Housing of a hydraulic floor door closer; 50,000 a year. Origin: middle of its box's underside, y toward the pivot, z up, mm.

- Box: 106×275 inside, floor z 1, rim z 45. Housing shifts 5 across, 6 along, 2 down.
- Spindle axis y 82; bearing 42×8, underside z 7.5, carries 1,030 N.
- Slide: 44 wide, z 15.9–32.1, y 42–119 with travel; enters from above. Lid M82×1.5, flange 87×2.
- Cylinder axis x 0, z 24. Steel piston 30.97×28, tail face y −112 shut, −97 open. Spring, 30 outside, pushes 2.9 kN at y 31; a 28.5×10 fork passes.
- Cap M33×1.5, y −130. Oil behind piston: 70 bar, −15 to 40 °C.
- Valves M5×0.5, heads 9.9, at (21, −107.5) and (21, −123), return that oil; the first stops 2.7 before shut.
- Screws, vertical: M6 (±44, 119.5), (±30, −8.5); M5 (±45, 105). Horizontal M5, z 39: sides y 26, −58.5; tail x −27.

The steel piston must keep its play from −15 to 40 °C, so the housing is cast iron, which expands nearly as steel does. One sand core forms the cam chamber, the window for the fork and the return channel. Outside faces have 1.5° of draft from a parting at the cylinder's axis.

The cylinder is honed to 31 mm. Its barrel is flattened to 41 mm high, which leaves 5 mm of iron above and below the bore and 2.5 mm under the base for lowering. Ears 100 mm wide leave 3 mm each side.

The bearing sits in a boss whose top, at z 15.8, also carries the slide. A rib beside it backs the slide when the rod is pinned.

The first port is centred at y −107.5, so the piston's chamfered edge has closed it 2.75 mm before rest. The second, at −114.5, stays open. The oil ways drilled from the side and the tail are straight, each with a step for a pressed ball. Lugs and flanges carry the adjusting screws, and the lugs are pocketed to save iron.

The part in FreeCAD (millimetres):

```python
"""Body."""

import FreeCAD as App
import Part
from FreeCAD import Vector
from math import copysign, degrees, radians, sin, sqrt, tan

SPINDLE_Y, AXIS_Z, TOP_Z, TAIL_Y, DRAFT = 82, 24, 45, -130, 1.5
BARREL_R, BARREL_H, FLANGE_T, LUG_Z, EDGE_R, BLEND_R, STOCK = 24.5, 41, 10, 44, 1, 2, 1.5
FLANGE_ZS = (AXIS_Z - FLANGE_T / 2, AXIS_Z + FLANGE_T / 2)
BASE_Z, BARREL_TOP = AXIS_Z - BARREL_H / 2, AXIS_Z + BARREL_H / 2  # the body can be let down 2.5 in the box
HEAD = [(27.5, 134, 4), (47, 93, 14), (47, 63, 14), (25, 29, 3)]
EARS = [(50, 130, 5), (50, 100, 4), (42, 90, 0)]
FLANGE = [(35.5, 50, 0), (35.5, -60, 0), (32.5, -66, 1), (32.5, -88, 4), (28, -94, 1), (28, -120, 0), (-32.5, -120, 0), (-32.5, -66, 1), (-35.5, -60, 0), (-35.5, 50, 0)]
FRONT_LUG = [(10, 4, 0), (39.5, 15, 4), (39.5, 33, 5), (31, 44, 0), (10, 44, 0)]
FRONT_POCKET = [(14.5, 12, 2.5), (23, 14, 2.5), (23, 22, 2), (33.5, 22, 3), (33.5, 32, 3), (29, 38, 0), (14.5, 38, 0)]
REAR_LUG = [(10, -40.5, 0), (39.5, -53.5, 4), (39.5, -69.5, 5), (10, -81, 0)]
REAR_POCKET = [(14.5, -47, 2), (33.5, -55, 3), (33.5, -64, 3), (23, -65.5, 2), (23, -72, 2.5), (14.5, -75, 2.5)]
POCKET_Z, NECK_Y, NECK_R, NECK_DEPTH = 33, 26, 3.5, 1.5
BLOCK_X0, BLOCK_X1, BLOCK_Y = 13, 30, -90.5
TAIL_LUG_X, TAIL_LUG_Y = -33.5, -113.5
CHAMBER_D, FLOOR_Z = 85, 8.5  # cam chamber
BOSS_D, BOSS_Z, ANVIL_W = 52, 15.8, 30  # the slide rides on the bearing's boss, and on a rib that backs it when the rod is pinned
BORE_D, BORE_END_Y, SPRING_ROOM_D, SEAT_Y = 31, -66, 30.8, 31  # honed cylinder and spring room
WINDOW_W, WINDOW_H, WINDOW_R = 33, 15, 3  # the rod's fork passes the spring seat with room for the core to shift
CHANNEL_X, CHANNEL_H, CHANNEL_Y0, CHANNEL_Y1 = 22, 6, -86, -60  # return channel
BOLT_D = 5
BOLT_Z = 39
SIDE_BOLT_YS = (26, -58.5)
TAIL_BOLT_X = -27
HEAD_LEVELLER, MID_LEVELLER, STEADY = (44, 119.5, 6, 35), (30, -8.5, 6, 40), (45, 105, 5, 40)  # pairs of slotted set screws: x, y, thread, length
LID_D = 87
LID_FLANGE = 2
LID_THREAD = 82  # leaves the head's flanks 4.5 of wall where the cast skin wanders inward
CAP_THREAD = 33
FINE_PITCH = 1.5
SEAL_BORE_L = 4
BORE_OVER = 0.6
LEAD_IN, LEAD_ANGLE = 0.6, 30  # the mouths of seal bores are wider than the fitted rings
LEAD_L = LEAD_IN / tan(radians(LEAD_ANGLE))
LID_THREAD_END, CAP_TAP_DEPTH, CAP_CORE_DEPTH = 33, 12.5, 15
LOWER_BEARING = (20, 42, 8)
LOWER_BEARING_Z = 7.5
RING_RELIEF_D = 34
LOWER_SEAT = LOWER_BEARING[1] + 0.01  # H7 seat, in which a 16004 slides
VALVE_X = 21
VALVE_YS = (-107.5, -123)
VALVE_BORE = 10
VALVE_MOUTH = 11.5
VALVE_THREAD = 5
VALVE_PITCH = 0.5
VALVE_BORE_Z, VALVE_TAP_Z, VALVE_SEAT_Z = 35, 28, 22
PORT_D, PORT_Z, PORT_YS, GALLERY_D, GALLERY_Z = 2.5, 17, (VALVE_YS[0], -114.5), 3.4, 25.5
PLUG_SEAT = 3.97
PLUG_DEPTH = 3.5
PLUGS = [((BLOCK_X1, y, PORT_Z), (-1, 0, 0)) for y in PORT_YS] + [((VALVE_X, TAIL_Y, z), (0, 1, 0)) for z in (PORT_Z, GALLERY_Z)]
OIL_WAYS = [(PORT_D, 20), (PORT_D, 20), (PORT_D, PORT_YS[1] - TAIL_Y + 1.5), (GALLERY_D, CHANNEL_Y0 - TAIL_Y + 3)]  # behind each plug
POINT = tan(radians(31))  # rise of a 118 degree drill point


def both_sides(half):
    return half + [(-x, y, r) for x, y, r in reversed(half) if x]


def rounded(corners, z=0):
    """A polygon with a radius at each corner, as a list of edges."""
    points = [Vector(x, y, z) for x, y, _ in corners]
    turns = []
    for i, (_, _, r) in enumerate(corners):
        corner = points[i]
        back = (points[i - 1] - corner).normalize()
        ahead = (points[(i + 1) % len(points)] - corner).normalize()
        half = back.getAngle(ahead) / 2
        start = corner + back * (r / tan(half))
        middle = corner + (back + ahead).normalize() * (r / sin(half) - r)
        end = corner + ahead * (r / tan(half))
        turns.append((start, middle, end))
    edges = []
    for i, (start, middle, end) in enumerate(turns):
        edges.append(Part.makeLine(turns[i - 1][2], start))
        if corners[i][2]:
            edges.append(Part.Arc(start, middle, end).toShape())
    return edges


def drawn_in(corners, d):
    """The outline d further in, with its arcs about the same centres."""
    points = [Vector(x, y, 0) for x, y, _ in corners]
    d = copysign(d, sum(points[i - 1].cross(p).z for i, p in enumerate(points)))  # negative when clockwise
    inner = []
    for i, (_, _, r) in enumerate(corners):
        back = (points[i - 1] - points[i]).normalize()
        ahead = (points[(i + 1) % len(points)] - points[i]).normalize()
        turn = ahead.cross(back).z
        corner = points[i] + (back + ahead) * (d / turn)
        inner.append((corner.x, corner.y, r - copysign(d, d * turn) if r else 0))
    return inner


def turned(profile, placement):
    """A solid of revolution about z from (diameter, z) points."""
    points = [Vector(d / 2, 0, z) for d, z in profile]
    solid = Part.Face(Part.makePolygon(points + points[:1])).revolve(Vector(0, 0, 0), Vector(0, 0, 1), 360)
    solid.Placement = placement
    return solid


def tapered(corners, z0, z1, angle=DRAFT, edge=EDGE_R):
    """An outline drawn from z0 to z1 with draft, and rounded at z1."""
    first = rounded(corners, z0)
    last = rounded(drawn_in(corners, abs(z1 - z0) * tan(radians(angle))), z1)
    faces = [Part.Face(Part.Wire(first)), Part.Face(Part.Wire(last))]
    for a, b in zip(first, last):
        a0, a1 = [v.Point for v in a.Vertexes]
        b0, b1 = [v.Point for v in b.Vertexes]
        if isinstance(a.Curve, Part.Circle):
            sweep = degrees(a.LastParameter - a.FirstParameter)
            faces.append(Part.makeLine(a0, b0).revolve(a.Curve.Center, a.Curve.Axis, sweep))
        else:
            faces.append(Part.Face(Part.makePolygon([a0, a1, b1, b0, a0])))
    shell = Part.Shell(faces)
    if shell.Volume < 0:  # inside out
        shell.reverse()
    block = Part.Solid(shell)
    return block.makeFillet(edge, [e for e in block.Edges if all(abs(v.Z - z1) < 1e-6 for v in e.Vertexes)])


def drafted(corners, z0, z1):
    """A cast block, drafted both ways from the parting."""
    return tapered(corners, AXIS_Z, z0).fuse(tapered(corners, AXIS_Z, z1))


def facing(at, way=(0, 0, 1)):
    return App.Placement(Vector(*at), App.Rotation(Vector(0, 0, 1), Vector(*way)))


def drilled(at, along, d, depth):
    """A drilled hole with its point; depth is that of the full diameter."""
    return turned([(0, 0), (d, 0), (d, depth), (0, depth + d / 2 * POINT)], facing(at, along))


def stepped(mouth, *steps):
    """A stepped bore down from its mouth: (diameter, depth) of each step."""
    starts = [0] + [depth for _, depth in steps]
    return turned([(0, 0), *[(d, -z) for (d, depth), start in zip(steps, starts) for z in (start, depth)], (0, -starts[-1])], mouth)


def blended(base, boss, z0, z1):
    """Two cast shapes, with a fillet where they meet between the heights z0 and z1."""
    old = Part.Compound(base.Edges + boss.Edges)

    def meeting(edge):
        middle = edge.discretize(3)[1]
        return z0 - 0.01 <= middle.z <= z1 + 0.01 and old.distToShape(Part.Vertex(middle))[0] > 1e-4

    both = base.fuse(boss)
    return both.makeFillet(BLEND_R, [edge for edge in both.Edges if meeting(edge)])


def barrel(sink=0.0):
    """Round, and flat above and below."""
    r, h = BARREL_R - sink, BARREL_H / 2 - sink
    w = sqrt(r**2 - h**2)

    def at(x, z):
        return Vector(x, TAIL_Y - 5, AXIS_Z + z)

    outline = Part.Wire([
        Part.makeLine(at(-w, h), at(w, h)),
        Part.Arc(at(w, h), at(r, 0), at(w, -h)).toShape(),
        Part.makeLine(at(w, -h), at(-w, -h)),
        Part.Arc(at(-w, -h), at(-r, 0), at(-w, h)).toShape(),
    ])
    return Part.Face(outline).extrude(Vector(0, SPINDLE_Y - TAIL_Y, 0))


def body_outside():
    """The casting's outside, before the tail and the head are faced."""
    tail, (low, high) = TAIL_Y - 2.5, FLANGE_ZS
    outside = barrel()
    for lug in (FRONT_LUG, REAR_LUG):
        for s in (-1, 1):
            outside = blended(outside, drafted([(s * x, y, r) for x, y, r in lug], low, LUG_Z), low + EDGE_R, LUG_Z - 0.1)
    for corners in (FRONT_POCKET, REAR_POCKET):
        pocket = tapered(corners, TOP_Z, POCKET_Z, 2 * DRAFT).cut(barrel())
        outside = outside.cut(pocket).cut(pocket.mirror(Vector(0, 0, 0), Vector(1, 0, 0)))
    outside = outside.fuse(blended(barrel(0.1), drafted(FLANGE, low, high), low, high))
    # neck between head and barrel
    neck = Part.makeCylinder(NECK_R, 2 * BARREL_R, Vector(-BARREL_R, NECK_Y, BARREL_TOP + NECK_R - NECK_DEPTH), Vector(1, 0, 0))
    return (
        outside.cut(neck)
        .fuse(blended(drafted(both_sides(HEAD), BASE_Z, TOP_Z + STOCK), drafted(both_sides(EARS), low, high), low, high))
        .fuse(drafted([(BLOCK_X0, BLOCK_Y, 2), (BLOCK_X1, BLOCK_Y, 2), (BLOCK_X1, tail - 5, 0), (BLOCK_X0, tail - 5, 0)], BASE_Z, TOP_Z))
        .fuse(drafted([(0, TAIL_LUG_Y, 0), (TAIL_LUG_X, TAIL_LUG_Y, 3), (TAIL_LUG_X, tail - 5, 0), (0, tail - 5, 0)], low, BARREL_TOP))
        .removeSplitter()
    )


def body_cored():
    """What the core leaves hollow, with machining stock in the lid's opening, on the boss, in the bearing seat and in the bore."""
    lean = 2 * tan(radians(DRAFT))
    neck, seat = LID_THREAD - FINE_PITCH - 2 * STOCK, LOWER_BEARING[1] - 2 * STOCK
    floor_d, roof_d = CHAMBER_D - lean * (AXIS_Z - FLOOR_Z), CHAMBER_D - lean * (LID_THREAD_END - AXIS_Z)
    profile = rounded(
        [(0, LOWER_BEARING_Z + STOCK, 0), (seat / 2 - 0.2, LOWER_BEARING_Z + STOCK, 2), (seat / 2, BOSS_Z + STOCK, 0), (BOSS_D / 2, BOSS_Z + STOCK, 1.5),
         (BOSS_D / 2 + 1, FLOOR_Z, 3), (floor_d / 2, FLOOR_Z, 3), (CHAMBER_D / 2, AXIS_Z, 0), (roof_d / 2, LID_THREAD_END - 1, BLEND_R),
         (neck / 2, LID_THREAD_END, 0), (neck / 2 - 0.4, TOP_Z + 1, 0), (0, TOP_Z + 1, 0)],
    )
    chamber = Part.Face(Part.Wire(profile)).revolve(Vector(0, 0, 0), Vector(0, 1, 0), 360)
    chamber.Placement = App.Placement(Vector(0, SPINDLE_Y, 0), App.Rotation(Vector(1, 0, 0), 90))
    window = Part.makeBox(WINDOW_W, SPINDLE_Y - CHAMBER_D / 3 - SEAT_Y, WINDOW_H,
                          Vector(-WINDOW_W / 2, SEAT_Y - 2 * STOCK, AXIS_Z - WINDOW_H / 2))
    window = window.makeFillet(WINDOW_R, [e for e in window.Edges if abs(e.tangentAt(e.FirstParameter).y) > 0.99])
    rib = [(ANVIL_W / 2, SPINDLE_Y - seat / 2 - 1, 0), (ANVIL_W / 2, SPINDLE_Y - CHAMBER_D / 2 - 1, 0)]
    bore = Part.makeCylinder(BORE_D / 2 - STOCK, SEAT_Y - TAIL_Y + 5, Vector(0, SEAT_Y - STOCK, AXIS_Z), Vector(0, -1, 0))
    r = CHANNEL_H / 2

    def at(x, z):
        return Vector(x, CHANNEL_Y0, AXIS_Z + z)

    slot = Part.Wire([
        Part.makeLine(at(0, -r), at(CHANNEL_X - r, -r)),
        Part.Arc(at(CHANNEL_X - r, -r), at(CHANNEL_X, 0), at(CHANNEL_X - r, r)).toShape(),
        Part.makeLine(at(CHANNEL_X - r, r), at(0, r)),
        Part.makeLine(at(0, r), at(0, -r)),
    ])
    channel = Part.Face(slot).extrude(Vector(0, CHANNEL_Y1 - CHANNEL_Y0, 0))
    return chamber.fuse(window).cut(tapered(both_sides(rib), FLOOR_Z - 1, BOSS_Z + STOCK)).fuse(bore).fuse(channel)


def tapped_holes():
    """The body's threads for the adjusting screws: mouth, direction, size, depth."""
    holes = [((s * x, y, FLANGE_ZS[1]), (0, 0, -1), d, FLANGE_T + 2) for x, y, d, _ in (HEAD_LEVELLER, MID_LEVELLER, STEADY) for s in (-1, 1)]
    holes += [((s * FRONT_LUG[1][0], y, BOLT_Z), (-s, 0, 0), BOLT_D, 8) for y in SIDE_BOLT_YS for s in (-1, 1)]
    return holes + [((TAIL_BOLT_X, TAIL_Y, BOLT_Z), (0, 1, 0), BOLT_D, TAIL_LUG_Y - TAIL_Y + 2.5)]


# the tail and the head are faced
faced = Part.makeBox(200, 300, TOP_Z, Vector(-100, TAIL_Y, 0))
body = body_outside().common(faced).cut(body_cored())

tail_mouth = facing((0, TAIL_Y, AXIS_Z), (0, -1, 0))
cuts = [
    # lid's recess, O-ring bore and thread, and the slide's room
    stepped(facing((0, SPINDLE_Y, TOP_Z)), (LID_D, LID_FLANGE), (LID_THREAD + BORE_OVER, LID_FLANGE + SEAL_BORE_L),
            (LID_THREAD, TOP_Z - LID_THREAD_END + 2), (LID_THREAD - FINE_PITCH, TOP_Z - BOSS_Z)),
    # bearing seat, relieved under the inner ring
    stepped(facing((0, SPINDLE_Y, AXIS_Z)), (LOWER_SEAT, AXIS_Z - LOWER_BEARING_Z), (RING_RELIEF_D, AXIS_Z - LOWER_BEARING_Z + 0.5)),
    # cap's O-ring bore and thread, cylinder, spring room
    stepped(tail_mouth, (CAP_THREAD + BORE_OVER, SEAL_BORE_L), (CAP_THREAD, CAP_TAP_DEPTH), (CAP_THREAD - FINE_PITCH, CAP_CORE_DEPTH),
            (BORE_D, BORE_END_Y - TAIL_Y), (SPRING_ROOM_D, SEAT_Y - TAIL_Y)),
]
for mouth, d in ((facing((0, SPINDLE_Y, TOP_Z - LID_FLANGE)), LID_THREAD + BORE_OVER), (facing((0, SPINDLE_Y, BOSS_Z)), LOWER_SEAT),
                 (tail_mouth, CAP_THREAD + BORE_OVER)):
    # lead-ins for the O-rings and the bearing
    cuts.append(turned([(0, 0), (d + 2 * LEAD_IN, 0), (d, -LEAD_L), (0, -LEAD_L)], mouth))
for y in VALVE_YS:  # valve bores
    mouth = facing((VALVE_X, y, TOP_Z))
    cuts.append(stepped(mouth, (VALVE_BORE, TOP_Z - VALVE_BORE_Z), (VALVE_THREAD, TOP_Z - VALVE_TAP_Z), (VALVE_THREAD - VALVE_PITCH, TOP_Z - VALVE_SEAT_Z)))
    cuts.append(turned([(0, 0), (VALVE_MOUTH, 0), (0, -VALVE_MOUTH / 2)], mouth))
cuts += [drilled((VALVE_X, y, TOP_Z), (0, 0, -1), PORT_D, TOP_Z - PORT_Z + 1.5) for y in VALVE_YS]
cuts += [drilled(*plug, *way) for plug, way in zip(PLUGS, OIL_WAYS)]
cuts += [drilled(*plug, PLUG_SEAT, PLUG_DEPTH) for plug in PLUGS]
cuts += [drilled(*hole) for hole in tapped_holes()]
for tool in cuts:
    body = body.cut(tool)

result = body
Part.show(result)
```
